This is the wing and body of a pterosaur-shaped toy quadcopter; it gives the look and takes the knocks. Datum: floor under the rotors' middle, x forward, z up, mm.

- Sits on a frame: deck 48 wide, top z 18, x -11 to 32; arms 4.7 wide run to the rotors. Ribs on the arms, within y ±28, and the two walls of the frame's hull, 30.8 wide over both, rise to z 20.8.
- Clears electronics 30 wide, x -5 to 31, up to z 23.2, a 5 x 5 pad at (7, -4.5) up to z 24.8, and an aerial wire that runs forward from (29.4, -1.2) up to z 24.5. Leads come up through the deck beside the electronics, out to y ±22, up to z 23.
- Clears a tongue up to z 26 that leaves forward at x 56; the hull's walls fork together into it from x 32 to 46, climbing from z 20.8 to z 26 by x 41.
- Located by two 5.4 posts at (7, ±20), top z 22; clamped there by 10.8 discs at z 27, each with two ears, 1.4 wide and 14.6 over both.
- Front propellers, 42 diameter, turn inside it at (30, ±54.5), tips at z 25 to 26.
- Rear guard rings, 49 diameter, at (-30, ±54.5).
- Head joins at x 56, 18 wide, z 15 to 32.6.
- Battery, 29 wide, leaves rearward below z 17.
- Span 270 to 370; 5 g at most.
- 100,000 yearly.

Low mass and recovery after a knock lead to expanded polypropylene at 30 kg/m³, steam-chest moulded and painted. I estimate 4 g. The outer panels are hollowed from below to save foam.

The mould parts round the wing's edge, with 2 degrees of draft on the skin and the openings. The propeller openings are therefore narrowest at the parting, 46.4 mm, and open out both ways. At blade height that leaves 2.3 mm beyond the tips. Around the openings the wing is 10 to 14 mm thick, so foam stands beside the tips.

Stepped pockets underneath follow the deck, arms, electronics and tongue, mostly with 0.3 mm of play. Their walls are still drawn upright, and from x 37 to 47 the top step is up to 0.6 mm a side wider than the one below it, an undercut. Before the mould is made, each step must be at least as wide as the one above it, and the walls must open downward by 2 degrees. A channel to the tail lets the battery out.

The seats for the clamping discs lie at z = 27.4. The discs stop at 27, so they squeeze the foam by 0.4 mm and hold it without rattle. Creases up to 0.6 mm deep give the skin its folds.

The part in CadQuery (millimetres):

```python
"""Foam body."""

import math
from itertools import accumulate
import cadquery as cq

SPAN = 310
ROTOR_X, ROTOR_Y = 30, 54.5
OPENING_D = 47
REAR_ARM_ANGLE = 52
ROTORS = {
    "front left": ((ROTOR_X, ROTOR_Y), -90, -1, 64),
    "front right": ((ROTOR_X, -ROTOR_Y), 90, 1, 17),
    "rear right": ((-ROTOR_X, -ROTOR_Y), REAR_ARM_ANGLE, -1, 35),
    "rear left": ((-ROTOR_X, ROTOR_Y), -REAR_ARM_ANGLE, 1, 52),
}
WALL = 1
FOAM_DRAFT = 2
PLAY = 0.2
DECK_Z = 17
DECK_TOP = DECK_Z + WALL
ARM_W = 4.7
NOSE_X = ROTOR_X + ARM_W / 2
HULL_WALL, HULL_Z, RIB_TOP, RIB_Y = 1.2, 11, 20.8, (22.5, 28)  # the ribs on the arms run out between these
NECK_X = 56
TONGUE_TOP = 26
FORK_X = 46
TONGUE_END = 88.2
HULL = [(-11, 15.4, HULL_Z), (15.5, 15.4, HULL_Z), (NOSE_X, 11.8, HULL_Z), (FORK_X, 4.2, DECK_Z), (NECK_X, 3.4, 18.2), (64, 3, 19.2), (70, 2.5, 20.6), (TONGUE_END, 2, 20.8)]
TAIL_X, HULL_W = HULL[0][0], 2 * HULL[0][1]
DECK = [(TAIL_X, 19.6), (-6, 24), (NOSE_X, 24)]  # left half
LEAD_SLOT_Y = (17, 22)
ROSETTE_AT = (7, 20)
TOWER_D = 5.4
ROSETTE_D = 10.8
ROSETTE_Z = 27
ROSETTE_EAR_SPAN, ROSETTE_EAR_W, ROSETTE_ANGLE = 14.6, 1.4, 24
BOARD_X = (-5, 31)
BOARD_R = 1.5
SOCKET_Y = 12.1
LIGHT_SOCKET_X = 13
CASE_W = HULL_W - 2 * HULL_WALL - 2 * PLAY
BATTERY_TRAVEL = 45
GRIP_D = 1
ROUND = [(-1, 0), (-0.9, 0.41), (-0.7, 0.7), (-0.38, 0.92), (0, 1), (0.38, 0.92), (0.7, 0.7), (0.9, 0.41), (1, 0)]
FULL = [(-1, 0), (-0.95, 0.42), (-0.79, 0.77), (-0.44, 0.96), (0, 1), (0.44, 0.96), (0.79, 0.77), (0.95, 0.42), (1, 0)]
RIDGED = [(-1, 0), (-0.91, 0.32), (-0.69, 0.62), (-0.37, 0.88), (0, 1), (0.37, 0.88), (0.69, 0.62), (0.91, 0.32), (1, 0)]
CUPPED = [(-1, 0), (-0.92, 0.2), (-0.72, 0.32), (-0.42, 0.24), (-0.08, 0.26), (0.24, 0.56), (0.52, 0.94), (0.78, 0.88), (0.94, 0.46), (1, 0)]
BELLIED = [(-1, 0), (-0.95, 0.42), (-0.79, 0.77), (-0.44, 0.96), (0, 1), (0.4, 0.93), (0.7, 0.7), (0.91, 0.38), (1, 0)]
AEROFOIL = [(-1, 0), (-0.95, 0.38), (-0.8, 0.74), (-0.58, 0.92), (-0.3, 1), (0, 0.99), (0.3, 0.9), (0.5, 0.76), (0.62, 0.66),
            (0.74, 0.67), (0.86, 0.59), (0.96, 0.32), (1, 0)]
UNDERSIDE, PARTING = 16, 21.5
WING = [(0, -10, 47, 14.5, 30, 22), (11, -10.5, 47, 14, 29, 22), (21, -12, 48, 12.5, 27.8, 22), (31, -10, 52.5, 12, 28.4, 22),
        (42, -5.6, 57.5, 12, 29.4, 22), (55, -1.4, 60.5, 13, 29.4, 22), (66, 2.4, 60.5, 14, 29.8, 22), (80, 7.2, 58.5, 15, 29.8, 22),
        (100, 13.6, 54.5, 16.6, 28.8, 22), (120, 18.6, 48, 17.6, 27.4, 22), (140, 22.4, 38, 18.8, 25.6, 22), (150, 23.8, 31.5, 19.4, 24.6, 22),
        (SPAN / 2, 25.4, 27.6, 21, 23.2, 22)]
TORSO = [(-19.6, 2.2, 18.6, 27.2, 21.8), (-16, 4, 17, 27.2, 21.8), (-11, 7, 16.8, 28, 21.8), (-2, 13, 17, 31.2, 21.8), (12, 18, 17, 34.4, 21.8),
         (25, 21, 17, 36.2, 21.8), (36, 23, 14, 37, 21.8), (44, 21, 12, 36.6, 21.8), (50, 14.5, 13, 35, 21.8), (NECK_X, 9, 15, 32.6, 21.8)]
SCOOP = [(82, 14, 48, 12, 21, 14.4), (100, 17, 48, 12, 21.2, 14.4), (120, 21, 43, 13, 21.2, 15.4), (142, 25, 35, 14, 20.8, 16.4)]
HAND_AT, HAND_ANGLE, FINGER_PITCH = (53, 49.5), 20, 4
FINGER = [(-1.5, 1.8, 19, 24.5, 21.7), (2, 2.4, 18, 27.4, 21.7), (5.5, 2.6, 17.6, 28.4, 21.7), (14, 2.5, 17.4, 27.2, 21.7)]
LEG = [(-26, 20, 28, 14.8, 22, 17.3), (-20, 18.5, 28.5, 14, 24, 18), (-13, 16, 29, 14, 27.6, 21.4), (-6, 15, 28, 15, 28.6, 21.6), (2, 17, 24, 17, 25, 21.6)]
HEEL = [(-25, 21.5, 27.5, 17, 27.6, 19), (-21.5, 21, 27.6, 17, 28, 19), (-17, 21.5, 27, 18, 25.5, 19.4)]
SOLE = [(-39, 17, 29, 14.6, 23, 17), (-33, 13.5, 31, 13.6, 24.6, 17), (-27, 13.5, 30, 13.6, 24, 17), (-20, 16, 26, 15, 22, 17)]
TOES = [((-32, 16.4), 188, 19.8), ((-33, 20.4), 182, 22), ((-32.5, 24.4), 176, 25.4), ((-30.5, 27.8), 172, 25)]  # root, heading, top
TOE_L, TOE_W, TOE_BOTTOM = 9, 4.8, 15
POCKET_TOP, FOAM_PLAY, FOAM_SQUEEZE = 23.8, 0.3, 0.4
VAULT = [(4, 8), (20, 9.6), (38, 9.6)]  # over the barometer's pad, the aerial and the fork
FOLD_DEPTH, FOLD_W = 0.6, 1.6
BACK_FOLDS = [(-12, 3.5), (-8, 5), (-4, 6.5), (0, 8), (4, 9), (8, 10), (12, 11), (16.5, 12), (21, 12), (26, 12), (31, 11)]  # x at the spine, half length
NECK_FOLDS = [(47, 11), (50, 9), (53, 7)]
SKIN_FOLDS = [[(43, 4), (37, 13), (28, 23)], [(44, 10), (41, 16), (36, 23)], [(38, 3), (35, 8), (30, 15)],
              [(24, 24), (16, 27), (6, 29)], [(12, 31), (6, 32), (-1, 33)], [(10, 35), (4, 37), (-1, 39)], [(25, 19), (20, 20), (15, 22)],
              [(41, 27), (45, 28), (48, 27)], [(45, 33), (48, 34), (50.5, 33)],
              [(50, 39), (52, 39.6), (54, 39)], [(44, 76), (41, 79), (39, 81)], [(7, 40), (12, 36.6), (18, 33.4)], [(14, 31.2), (20, 30), (26, 29.4)],
              [(-8, 17), (-4, 18.4), (0.5, 18)], [(-9, 11), (-6, 13), (-2, 14)], [(32, 29), (36, 27.8), (39.5, 28.2)], [(41, 21), (44, 18.5), (46.5, 14.5)],
              [(44, 30.4), (47, 31.2), (49.5, 30.2)], [(48, 36), (50.5, 36.8), (52.5, 36)]]
TRAILING_FOLDS = range(43, 72, 4)  # y, between the opening and the trailing edge
MEMBRANE_FOLDS = [(74, 14), (80, 26), (83, 38), (89, 39), (95, 39), (101, 38), (107, 37), (113, 36), (119, 35), (125, 34), (131, 32)]  # y and x of the front end
MEMBRANE_SWEEP = 32
BONE_FOLDS = range(64, 136, 7)
SPANWISE = cq.Location((0, 0, 0), (0, 0, 1), -90)


def tan(angle):
    return math.tan(math.radians(angle))


def both_sides(points):
    return [(x, side * y) for x, y in points for side in (1, -1)]


def level(x, y, angle):
    return cq.Location((x, y, 0), (0, 0, 1), angle)


def pod_place(name):
    """A pod's own frame: +x runs along its arm."""
    at, heading, _, _ = ROTORS[name]
    return level(*at, heading)


def arm_length(name, y):
    """From a pod to where its arm is y from the centre line."""
    return (ROTOR_Y - y) / abs(math.sin(math.radians(ROTORS[name][1])))


def hull_at(x):
    """Half width and underside of the hull."""
    (x0, *first), (x1, *second) = next(pair for pair in zip(HULL, HULL[1:]) if x <= pair[1][0])
    return [a + (b - a) * (x - x0) / (x1 - x0) for a, b in zip(first, second)]


def symmetric(left):
    """A plan from the corners of its left half, tail first."""
    return [(x, -y) for x, y in left] + left[::-1]


def hull_plan(inside, start, end):
    """The hull from above between start and end, or what lies so far inside its two sides."""
    corners = [(start, hull_at(start)[0]), *((x, y) for x, y, _ in HULL if start < x < end), (end, hull_at(end)[0])]
    slopes = [(b[1] - a[1]) / (b[0] - a[0]) for a, b in zip(corners, corners[1:])]
    return symmetric([(x, y - inside * math.hypot(1, min(behind, ahead))) for (x, y), behind, ahead in zip(corners, [slopes[0], *slopes], [*slopes, slopes[-1]])])


def section(row, above, below):
    x, y0, y1, z0, z1, mid = row
    y, half, edges = (y0 + y1) / 2, (y1 - y0) / 2, []
    for shape, high in ((above, z1 - mid), (below, z0 - mid)):
        run = [0.0, *accumulate(math.dist(a, b) for a, b in zip(shape, shape[1:]))]
        lean = tan(FOAM_DRAFT) * abs(high)
        edges.append(cq.Edge.makeSpline([cq.Vector(x, y + u * half, mid + h * high) for u, h in shape],
                                        [cq.Vector(0, lean, high), cq.Vector(0, lean, -high)], parameters=run, scale=False))
    return cq.Wire.assembleEdges(edges)


def row_at(rows, s, places=None):
    """The row at s, on curves that pass through the given rows and never overshoot them."""
    places = places or [row[0] for row in rows]
    steps = [b - a for a, b in zip(places, places[1:])]
    rates = [[(v - u) / h for u, v in zip(a, b)] for a, b, h in zip(rows, rows[1:], steps)]
    slopes = [rates[0], *([2 * p * q / (p + q) if p * q > 0 else 0 for p, q in zip(a, b)] for a, b in zip(rates, rates[1:])), rates[-1]]
    k = sum(s > place for place in places[1:-1])
    h = steps[k]
    t = (s - places[k]) / h
    return [(1 + 2 * t) * (1 - t) ** 2 * a + t * (1 - t) ** 2 * h * p + t * t * (3 - 2 * t) * b + t * t * (t - 1) * h * q
            for a, b, p, q in zip(rows[k], rows[k + 1], slopes[k], slopes[k + 1])]


def dome(row, depth):
    """Rows that round off an end over that depth."""
    x, y0, y1, z0, z1, mid = row
    y = (y0 + y1) / 2
    return [(x + depth * (1 - math.sqrt(1 - f * f)), y + (y0 - y) * f, y + (y1 - y) * f, mid + (z0 - mid) * f, mid + (z1 - mid) * f, mid)
            for f in (0.25, 0.5, 0.7, 0.87, 1)]


def centred(rows):
    return [(x, -w, w, z0, z1, mid) for x, w, z0, z1, mid in rows]


def body(rows, above=ROUND, below=ROUND, start=0, end=0, step=2.5, at=cq.Location()):
    """A smooth solid through rows (x, y0, y1, z0, z1, widest line), with domed ends of depth start and end."""
    rows = (dome(rows[0], start) if start else [rows[0]]) + list(rows[1:-1]) + (dome(rows[-1], -end)[::-1] if end else [rows[-1]])
    places = [0, *accumulate(math.hypot(b[0] - a[0], max(abs(v - u) for u, v in zip(a[1:5], b[1:5]))) for a, b in zip(rows, rows[1:]))]
    count = round(places[-1] / step)
    return cq.Solid.makeLoft([section(row_at(rows, places[-1] * k / count, places), above, below).moved(at) for k in range(count + 1)])


def crease(skin, path):
    """A spindle of V section that follows the top of the skin along a path in plan."""
    curve, up, count = cq.Edge.makeSpline([cq.Vector(*point) for point in path]), cq.Vector(0, 0, FOLD_DEPTH), 6
    spots = [curve.positionAt(k / count) for k in range(count + 1)]
    # plumb lines, cut off where they leave the skin
    plumbs = cq.Compound.makeCompound([cq.Edge.makeLine(spot, spot + cq.Vector(0, 0, 60)) for spot in spots])
    ends = [vertex.Center() for vertex in plumbs.intersect(skin).Vertices()]
    sections = []
    for k, spot in enumerate(spots):
        across = curve.tangentAt(k / count).cross(cq.Vector(0, 0, 1)) * FOLD_W
        hit = cq.Vector(spot.x, spot.y, max(end.z for end in ends if math.hypot(end.x - spot.x, end.y - spot.y) < 0.05))
        apex = hit - up * (1.3 * math.sin(math.pi * k / count) ** 0.5 - 0.3)
        sections.append(cq.Wire.makePolygon([apex, apex + across + up * 2, apex + up * 4, apex - across + up * 2], close=True))
    return cq.Solid.makeLoft(sections)


def mirrored(solids):
    return [*solids, *(solid.mirror("XZ") for solid in solids)]


def joined(solids):
    whole = cq.Workplane(obj=solids[0])
    for solid in solids[1:]:
        whole = whole.union(solid)
    return whole


def foam_skin():
    span = [(-y, *rest) for y, *rest in WING[:0:-1]] + WING
    fingers = [body(centred(FINGER), FULL, FULL, end=5, step=1.5, at=level(*HAND_AT, HAND_ANGLE) * cq.Location((-abs(k) * 0.7, k * FINGER_PITCH, k * 0.1)))
               for k in (-1, 0, 1)]
    toes = [body(centred([(0, TOE_W / 3, 16, 18, 17.2), (TOE_L / 2, TOE_W / 2, TOE_BOTTOM, top - 0.6, 17.2), (TOE_L, TOE_W / 2, TOE_BOTTOM, top, 17.2)]),
                 end=3, step=1, at=level(*root, heading) * cq.Location((0, 0, k % 2 * 0.15))) for k, (root, heading, top) in enumerate(TOES)]
    leg = joined([body(SOLE, CUPPED, FULL, start=4, end=3, step=1.5), body(LEG, start=2.5, step=2), body(HEEL, start=2.5, end=2, step=1), *toes])
    hand = joined(fingers)
    skin = (
        cq.Workplane(obj=body(span, AEROFOIL, BELLIED, step=3, at=SPANWISE))
        .cut(cq.Workplane("XY").box(200, SPAN + 20, UNDERSIDE, centered=(True, True, False)))
        .union(body(centred(TORSO), RIDGED, start=2, step=2))
    )
    for limb in mirrored([leg.solids().val(), hand.solids().val()]):
        skin = skin.union(limb)
    return skin


def fold_paths():
    across = [[(x - 0.45 * half, -half), (x, 0), (x - 0.45 * half, half)] for x, half in BACK_FOLDS]
    across += [[(x - 0.1 * half, -half), (x, 0), (x - 0.1 * half, half)] for x, half in NECK_FOLDS]
    left = list(SKIN_FOLDS)
    for y, x in MEMBRANE_FOLDS:
        rear = row_at(WING, y + 12)[1] + 2
        out = (x - rear) * tan(MEMBRANE_SWEEP)
        left.append([(x, y), ((x + rear) / 2, y + 0.4 * out), (rear, y + out)])
    for y in TRAILING_FOLDS:
        rear, front = row_at(WING, y)[1] + 1, ROTOR_X - math.sqrt((OPENING_D / 2 + 1) ** 2 - (y - ROTOR_Y) ** 2)
        left.append([(rear, y - 1), ((rear + front) / 2, y + 0.2), (front, y + 0.6)])
    for y in BONE_FOLDS:
        left.append([(row_at(WING, y + along)[2] - back * (row_at(WING, y)[2] - row_at(WING, y)[1]), y + along)
                     for along, back in ((0, 0.19), (3.5, 0.12), (6, 0.04))])
    return across, left


def prism(plan, bottom, top):
    return cq.Workplane("XY", origin=(0, 0, bottom)).polyline(plan).close().extrude(top - bottom)


def arm_room(name, start, end, bottom, top):
    """Room for an arm between two distances from its pod."""
    room = cq.Workplane("XY").box(end - start, ARM_W + 2 * FOAM_PLAY, top - bottom, centered=(False, True, False))
    return room.val().moved(pod_place(name) * cq.Location((start, 0, bottom)))


def pockets():
    """The steps of the pocket for the frame's ribs, the board and the tongue"""
    play, steps = FOAM_PLAY, []
    for top, reach in ((RIB_TOP + FOAM_PLAY, RIB_Y[1]), (POCKET_TOP, LEAD_SLOT_Y[1])):
        board = (
            cq.Workplane("XY", origin=(sum(BOARD_X) / 2, 0, DECK_TOP))
            .box(BOARD_X[1] - BOARD_X[0] + 2 * play + 0.6, HULL_W + 2 * play + 0.6, top - DECK_TOP, centered=(True, True, False))
            .edges("|Z").fillet(BOARD_R)
        )
        towers = (
            cq.Workplane("XY", origin=((ROSETTE_AT[0] + LIGHT_SOCKET_X - 1) / 2, 0, DECK_TOP))
            .box(LIGHT_SOCKET_X - ROSETTE_AT[0] + TOWER_D, 2 * ROSETTE_AT[1], top - DECK_TOP, centered=(True, True, False))
            .edges("|Z").fillet(1)
        )
        hull = hull_plan(-play, TAIL_X - play if top < POCKET_TOP else 0, NECK_X + 1)
        pocket = prism(hull, DECK_TOP, top).union(board).union(towers)
        for name in ROTORS:
            pocket = pocket.union(arm_room(name, arm_length(name, reach) - play, arm_length(name, SOCKET_Y - 2), DECK_TOP, top))
        steps.append(pocket)
    vault = VAULT + [(x, hull_at(x)[0] + play + 0.1) for x in (FORK_X + 1, NECK_X + 1)]
    return [*steps, prism(symmetric(vault), DECK_TOP, TONGUE_TOP + FOAM_PLAY)]


foam = foam_skin()
skin = foam.val()
across, left = fold_paths()
folds = [crease(skin, path) for path in across] + mirrored([crease(skin, path) for path in left])
foam = foam.cut(cq.Workplane("XY").newObject(folds))

# the membranes are hollow underneath
scoops = mirrored([body(SCOOP, FULL, start=6, end=8, at=SPANWISE)])
foam = foam.cut(cq.Workplane("XY").newObject(scoops))

# propeller openings, narrowest at the parting
neck_r = OPENING_D / 2 - 0.3
for x, y in both_sides([(ROTOR_X, ROTOR_Y)]):
    at = cq.Vector(x, y, PARTING)
    foam = foam.cut(cq.Solid.makeCone(neck_r, neck_r + 12 * tan(FOAM_DRAFT), 12, at, cq.Vector(0, 0, 1)))
    foam = foam.cut(cq.Solid.makeCone(neck_r + 7 * tan(FOAM_DRAFT), neck_r, 7, at - cq.Vector(0, 0, 7), cq.Vector(0, 0, 1)))

# recess for the deck, the arms, the tongue and the battery's way out
floor = UNDERSIDE - 4.5
recess = (
    cq.Workplane("XY", origin=(0, 0, floor))
    .polyline(symmetric(DECK)).close()
    .offset2D(FOAM_PLAY)
    .extrude(DECK_TOP - floor)
    .union(prism(hull_plan(-FOAM_PLAY, 0, NECK_X + 1), floor, DECK_TOP))
)
for name in ROTORS:
    recess = recess.union(arm_room(name, 0, arm_length(name, DECK[1][1] - 4), floor, DECK_TOP))
recess = recess.union(
    cq.Workplane("XY", origin=(-BATTERY_TRAVEL, 0, floor))
    .box(BATTERY_TRAVEL, CASE_W + GRIP_D + 2 * FOAM_PLAY, DECK_TOP - floor, centered=(False, True, False))
)
foam = foam.cut(recess)
for pocket in pockets():
    foam = foam.cut(pocket)

# seats of the rosettes, and holes for the frame's towers
tower_r = TOWER_D / 2 + FOAM_PLAY
for x, y in both_sides([ROSETTE_AT]):
    foam = foam.cut(cq.Solid.makeCone(tower_r, tower_r - 12 * tan(FOAM_DRAFT), 12, cq.Vector(x, y, DECK_TOP), cq.Vector(0, 0, 1)))
    seat = cq.Workplane("XY", origin=(x, y, ROSETTE_Z + FOAM_SQUEEZE))
    ears = seat.slot2D(ROSETTE_EAR_SPAN + 2 * FOAM_PLAY, ROSETTE_EAR_W + 2 * FOAM_PLAY, 90 + ROSETTE_ANGLE).extrude(3)
    foam = foam.cut(cq.Workplane("XY", origin=(x, y, ROSETTE_Z + FOAM_SQUEEZE)).circle(ROSETTE_D / 2 + FOAM_PLAY).extrude(3).union(ears))

result = foam
```
